Under each front propeller drive of a folding drone, this piece shuts the gear case and clamps the drive's bracket; left and right use the same one, 200,000 a year. From the rotor's axis (x outward, z up from the pod's underside), the case's edge lies at z 2.5 and spans x -12 to 14 and y ±12, with a motor tower running in to x -18 at y ±7.9, whose end wall is open up to z 6.9; the bracket's underside is at z 5.3 with 1.4 mm screws at x -8.2, y ±7.8, and a boss of it ends at z 2.5 at x 11.05; a gear of 9.2 mm radius turns from z 2.0 up, its 3.4 mm hub from z 1.5, and a pinion at x -10.7 from z 1.3. As the arm folds, the pod passes 0.4 mm above another arm, and may sag 1 mm.

The pinion leaves 1.3 mm above the pod's underside, so the floor is 1.0 mm thick and clears it by 0.3 mm. It is an ABS moulding, a shallow dish in the outline of case and tower, symmetrical so that it fits both sides.

Since a sagging pod would catch on the other arm, the dish has a 2 mm bevel round its lower edge, which rides up and over.

Two 3.5 mm bosses rise to z 5.3 and clamp the bracket. The dish's rim stops 0.1 mm short of the case, so the screws' force goes through the bosses and not the thin wall. The bosses clear the gear by about 0.3 mm. A third screw at the outer end keeps a knock from peeling the floor open. Its head is sunk 0.5 mm deeper, away from scraping. At the inner end a tongue, 10.9 mm wide, stands up to z 6.8 and covers most of the tower's opening.

The model, in build123d:

```python
"""Front pod floor."""

import math
from build123d import *

WALL = 1.0
DRAFT = 1.0
RIB_DRAFT = 0.6
SHUT_OFF = 3.0
PLAY = 0.2
INSIDE_R, ROOT_R = 0.5, 0.3  # where walls meet; at the roots of ribs and bosses
SMALL_CLEAR = 1.7
SMALL_BOSS = 3.2
SUNK_HEAD = 2.8
FRONT = dict(x=-26, level=25.8, spread=51, pod=20, way=-1, pad_foot=13, fold=123.7)
CASE_IN = -12
CASE_OUT = 14
CASE_HALF = 12
CASE_R = 48
POD_RIM, FRONT_BEVEL, REAR_BEVEL = 2.5, 2, 1.2  # the floor is a dish, whose bevel carries a front pod over the rear arm as it folds
TOWER_IN = -18
TOWER_OUT = 6.8
TOWER_HALF = 7.9
TOWER_CHAMFER = 2.4
POD_SCREWS, END_SCREW_X, END_BOSS, END_SINK = ((-8.2, 7.8), (-8.2, -7.8)), 11.05, 3, 0.5
COVER_ENDS = (-72, -18.2)
COVER_HALF = 6.25
FOOT_X, FOOT_ROOT, FOOT_TIP = -1.5, (15, 5.6), (4.8, 3.6)
MOTOR_FACE = 6.3
GEAR_Z = 2.0
BRACKET_Z = MOTOR_FACE - WALL
SIDES = (-1, 1)
CUT, KEEP = Mode.SUBTRACT, Mode.INTERSECT
FROM_FLOOR = (Align.CENTER, Align.CENTER, Align.MIN)


def lean(height, angle=DRAFT):
    return abs(height) * math.tan(math.radians(angle))


def outline(points, radius=0):
    """A corner is (x, y), or (x, y, radius) if it is rounded on its own."""
    with BuildSketch() as sketch:
        with BuildLine():
            Polyline(*(p[:2] for p in points), close=True)
        make_face()
        if radius:
            fillet(sketch.vertices(), radius)
        for x, y, r in (p for p in points if len(p) > 2):
            fillet(sketch.vertices().sort_by_distance((x, y, 0))[0], r)
    return sketch.sketch


def drawn(sketch, z0, z1, angle=DRAFT):
    """The sketch at z0, narrowing by its draft toward z1."""
    way = math.copysign(1, z1 - z0)
    with BuildPart() as prism:
        extrude(Pos(0, 0, z0) * sketch, abs(z1 - z0), dir=(0, 0, way))
        draft([f for f in prism.faces() if abs(f.normal_at().Z) < 0.5], Plane((0, 0, z0), z_dir=(0, 0, way)), angle)
    return prism.part


def rib(x0, x1, y0, y1, root, tip, angle=RIB_DRAFT):
    """A block that has these sizes at its tip and grows toward its root."""
    (x0, x1), (y0, y1), g = sorted((x0, x1)), sorted((y0, y1)), lean(tip - root, angle)
    return drawn(outline([(x0 - g, y0 - g), (x1 + g, y0 - g), (x1 + g, y1 + g), (x0 - g, y1 + g)]), root, tip, angle)


def post(x, y, d, root, tip, angle=RIB_DRAFT):
    """A boss or core pin of diameter d at its tip."""
    plane = Plane((x, y, root), z_dir=(0, 0, tip - root))
    if not angle:
        return Solid.make_cylinder(d / 2, abs(tip - root), plane)
    return Solid.make_cone(d / 2 + lean(tip - root, angle), d / 2, abs(tip - root), plane)


def across(profile, half=60):
    """A side view (x, z) drawn through from y = -half to half."""
    with BuildPart() as prism:
        with BuildSketch(Plane.XZ.offset(-half)):
            add(outline(profile))
        extrude(amount=2 * half, dir=(0, -1, 0))
    return prism.part


def creases(solid, edges=None, hollow=True):
    """Of these edges, or of all, those at which the solid's faces meet in an inside corner, or else in an outside one."""
    sides = {}
    for face in solid.faces():
        for edge in face.edges():
            sides.setdefault(edge, []).append((face, edge))
    found = []
    for edge in sides if edges is None else edges:
        if len(sides.get(edge, ())) == 2:
            (face, run), (other, _) = sides[edge]
            middle = run.position_at(0.5)
            turn = face.normal_at(middle).cross(other.normal_at(middle)).dot(run.tangent_at(0.5))
            if (-turn if hollow else turn) > 0.1:
                found.append(edge)
    return ShapeList(found)


def case_plan(inset):
    with BuildSketch() as plan:
        Rectangle(60, 60)
        for s in SIDES:
            with Locations((0, s * (CASE_HALF - CASE_R))):
                Circle(CASE_R - inset, mode=KEEP)
        with Locations(Location((CASE_OUT - CASE_R, 0), 180)):
            Circle(CASE_R - inset, mode=KEEP)
        with Locations((CASE_IN + inset, 0)):
            Rectangle(40, 40, align=(Align.MIN, Align.CENTER), mode=KEEP)
        fillet([v for v in plan.vertices() if abs(v.Y) > 5], 2.6 - 0.3 * inset)
    return plan.sketch


def tower_plan(inset):
    with BuildSketch() as plan:
        with Locations((TOWER_IN + inset, 0)):
            Rectangle(TOWER_OUT - TOWER_IN - 2 * inset, 2 * (TOWER_HALF - inset), align=(Align.MIN, Align.CENTER))
        chamfer(plan.vertices(), TOWER_CHAMFER - inset / 2)
    return plan.sketch


def arm_level(hinge):
    """The beam's underside above its pod's."""
    return hinge["level"] - hinge["pod"]


def sunk_hole(x, y, top, sink=0.0):
    """A clearance hole from z = 0 up, countersunk below; the head lies so far under the face."""
    with BuildPart() as hole:
        add(post(x, y, SMALL_CLEAR, 0, top, 0))
        with Locations((x, y, sink)):
            Cone(SUNK_HEAD / 2, SMALL_CLEAR / 2, (SUNK_HEAD - SMALL_CLEAR) / 2, align=FROM_FLOOR)
        if sink:
            add(post(x, y, SUNK_HEAD, 0, sink, 0))
    return hole.part


def pod_dish(hinge, inset):
    """The floor's bevelled dish, under the gear case and in front also under the tower: its skin, or with an inset the room inside."""
    dishes = []
    for plan in (case_plan(inset), tower_plan(inset))[:2 if arm_level(hinge) > 0 else 1]:
        with BuildPart() as dish:
            extrude(Pos(0, 0, inset) * plan, POD_RIM - PLAY / 2 + inset, dir=(0, 0, 1))
            chamfer(dish.edges().group_by(Axis.Z)[0], (FRONT_BEVEL if hinge is FRONT else REAR_BEVEL) - 0.5 * inset)
            if inset:
                fillet([e for e in creases(dish.part, hollow=False) if e.center().Z < POD_RIM + inset], INSIDE_R)
        dishes.append(dish.part)
    return dishes


def pinion_gap():
    """Only for the rear pods' own floor, which is open toward the arm; this piece does not use it."""
    return rib(CASE_IN - 2, CASE_IN + 3, -COVER_HALF, COVER_HALF, POD_RIM + 1, WALL, SHUT_OFF)


hinge = FRONT

level, end, rim = arm_level(hinge), COVER_ENDS[1] + PLAY, POD_RIM - PLAY / 2
with BuildPart() as seat:
    add([post(END_SCREW_X, 0, SUNK_HEAD + 1.6, WALL / 2, GEAR_Z - 0.5), post(END_SCREW_X, 0, END_BOSS, WALL / 2, POD_RIM)])
    add(rib(END_SCREW_X, CASE_OUT, -END_BOSS / 2 + 0.1, END_BOSS / 2 - 0.1, WALL / 2, rim))
    add(pod_dish(hinge, WALL / 2)[0], mode=KEEP)
with BuildPart() as plate:
    add(pod_dish(hinge, 0))
    add(pod_dish(hinge, WALL), mode=CUT)
    if level > 0:
        add(across([(end + 0.1, level + WALL), (end + 0.05, rim - PLAY), (end + 0.8, rim - 1), (end + 1.9, rim - 0.8), (end + 1.15, rim - 0.05, INSIDE_R), (end + 0.1 + WALL, level + WALL)], COVER_HALF - 0.8))
    else:
        add(rib(CASE_IN - 2, CASE_IN + PLAY, -CASE_HALF, CASE_HALF, POD_RIM, -1, 0), mode=CUT)
        add(pinion_gap(), mode=CUT)
        add(across([(CASE_IN + 2.6, 0), (CASE_IN + 0.4, 0, INSIDE_R), (CASE_IN + 0.2, level, INSIDE_R + WALL), (end, level), (end, level + WALL), (CASE_IN - 0.8, level + WALL, INSIDE_R),
                    (CASE_IN - 0.6, WALL), (CASE_IN + 2.6, WALL)], COVER_HALF))
        for inset, top, mode in ((0, 0, Mode.ADD), (WALL, WALL, CUT)):
            for z, (long, wide) in ((top, FOOT_ROOT), (inset * 4 - hinge["pod"], FOOT_TIP)):
                with BuildSketch(Plane.XY.offset(z)), Locations((FOOT_X, 0)):
                    RectangleRounded(long - 2 * inset + (2.4 * inset if z < 0 else 0), wide - 2 * inset + (0.4 * inset if z < 0 else 0), 1.5 - 0.7 * inset)
            loft(ruled=True, mode=mode)
        fillet([e for e in creases(plate.part) if abs(e.center().X - FOOT_X) < FOOT_ROOT[0] / 2 + PLAY and abs(e.center().Y) < FOOT_ROOT[1]], INSIDE_R)
    add([post(x, y, SMALL_BOSS + 0.3, WALL - 0.2, BRACKET_Z) for x, y in POD_SCREWS])
    fillet([e for e in creases(plate.part) if any(math.dist((x, y), tuple(e.center())[:2]) < SMALL_BOSS - 1 for x, y in POD_SCREWS)], ROOT_R)
    add(seat.part)
    add([*(sunk_hole(x, y, BRACKET_Z) for x, y in POD_SCREWS), sunk_hole(END_SCREW_X, 0, POD_RIM, END_SINK)], mode=CUT)

result = plate.part
```
